A spin coater's suction line passes through a liquid trap on the rear wall. This is its fixed upper part. Datum: the cup's axis at this part's underside; x across, y away from the case, z up. The wall's face is at y = -20.

- Cup, from below: M36 x 1.5, thread 7 long; its O-ring seals on a flat ceiling at z = 13.
- In that ceiling, at y = 0: dip tube at x = -9.5 and float guide at x = 6, both with M5 stems 6.5 long.
- From the case, M5 studs 4.5 long: inlet (x -9.5, z 24), outlet (6, 24), sensor (17.5, 18), vent valve (33.5, 18).
- Wall: M4 x 8 screws through 1 mm sheet at (-20, 5) and (32.5, 5).

Inlet leads to the dip tube, outlet to the float guide. Sensor and valve must reach the cup's air directly, not through the float. Suction is 55 kPa; solvent gets in. 150 a year.

The work here is joining holes without letting them meet wrongly. I start from 6061 flat bar, 40 x 30, cut 68 long, and drill and tap it from three sides only: below, one end and the case side. Anodising follows.

Inlet and outlet run in at z = 24 and meet the drillings above the two stems. Sensor and valve share a cross gallery at z = 18, 5 mm in diameter and drilled from the end at y = 9, well behind the stems. A 2.8 mm riser joins it to the cup's ceiling beside the float guide. The gallery's open end is tapped M6 for a plug.

The cup's recess takes 13 of the 30 mm height, which leaves 17 for the passages. The sensor's drilling passes 2.9 mm above the ceiling. The M4 holes are blind, and the nearer one stays 3 mm clear of the cup's thread.

The part in CadQuery (millimetres):

```python
"""Trap head. Air from the chuck falls through the dip tube into the cup, and rises past the float to the pump."""

import cadquery as cq


def tapped(size, entered):
    """Depth of a blind thread: what screws into it, and the tap's lead."""
    return entered + TAP_LEAD * PITCH[size]


M4 = 4
M5 = 5
M6 = 6
PITCH = {3: 0.5, 4: 0.7, 5: 0.8, 6: 1, 12: 1, 36: 1.5}  # of each thread
TAP_LEAD, CHIP_ROOM = 2.5, 1.5  # in pitches: the tap's unfinished turns, and the drilled hole beyond them
M6_WASHER_T = 1.6
SHEET = 1
BARB_THREAD = 5
BARB_THREAD_L = 4.5
TRAP_X, TRAP_L, TRAP_W, TRAP_H = 9, 68, 40, 30
TRAP_SCREWS, TRAP_SCREW_L = [(-20, 5), (32.5, 5)], 8
TRAP_TAPPED = tapped(M4, TRAP_SCREW_L - SHEET)
TRAP_CEILING = 13
INLET_AT, OUTLET_AT = (-9.5, 24), (6, 24)
CROSS_Y, CROSS_H, CROSS_L, CROSS_PLUG_L = 9, 18, 40, 8  # the gallery of valve and sensor
SENSOR_AT, VALVE_AT = (17.5, CROSS_H), (33.5, CROSS_H)
RISER_X, RISER_D = 4.5, 2.8  # joins that gallery to the air in the cup, on the chuck's side of the float
GALLERY_PAST = 2.5
PORT_TAPPED, CROSS_TAPPED = tapped(BARB_THREAD, BARB_THREAD_L), tapped(M6, CROSS_PLUG_L - M6_WASHER_T)
CUP_THREAD = 36
CUP_THREAD_L = 7
CUP_TAPPED = tapped(CUP_THREAD, CUP_THREAD_L)
STEM_L = 6.5
STEM_TAPPED = tapped(M5, STEM_L)


def blind_thread(place, size, depth, drilled=None):
    """What drill and tap take out, from the face downward."""
    tap = place.circle(size / 2).extrude(-depth)
    drill = place.circle((size - PITCH[size]) / 2).extrude(-(drilled or depth + CHIP_ROOM * PITCH[size]))
    return tap.union(drill)


def from_below(x, z):
    """A place on a face that looks down."""
    return cq.Workplane(cq.Plane(origin=(x, 0, z), xDir=(1, 0, 0), normal=(0, 0, -1)))


def trap_face(spots):
    """Places on the head's face toward the case."""
    return cq.Workplane("XZ", origin=(0, -TRAP_W / 2, 0)).pushPoints(spots)


head = cq.Workplane("XY", origin=(TRAP_X, 0, 0)).box(TRAP_L, TRAP_W, TRAP_H, centered=(True, True, False))

# from below: the cup's thread, and in its ceiling the threads of dip tube and float guide, and the riser
head = head.cut(blind_thread(from_below(0, 0), CUP_THREAD, CUP_TAPPED, TRAP_CEILING))
for x, height in (INLET_AT, OUTLET_AT):
    head = head.cut(blind_thread(from_below(x, TRAP_CEILING), M5, STEM_TAPPED, height - TRAP_CEILING))
head = head.cut(cq.Workplane("XY", origin=(RISER_X, CROSS_Y, 0)).circle(RISER_D / 2).extrude(CROSS_H))

# from the end: the cross gallery
cross_end = cq.Workplane("YZ", origin=(TRAP_X + TRAP_L / 2, CROSS_Y, CROSS_H))
head = head.cut(blind_thread(cross_end, M6, CROSS_TAPPED, CROSS_L))

# from the case: inlet and outlet, sensor and valve, and the screws
for spots, drilled in (((INLET_AT, OUTLET_AT), GALLERY_PAST), ((SENSOR_AT, VALVE_AT), CROSS_Y)):
    head = head.cut(blind_thread(trap_face(spots), BARB_THREAD, PORT_TAPPED, TRAP_W / 2 + drilled))
head = head.cut(blind_thread(trap_face(TRAP_SCREWS), M4, TRAP_TAPPED))

result = head
```
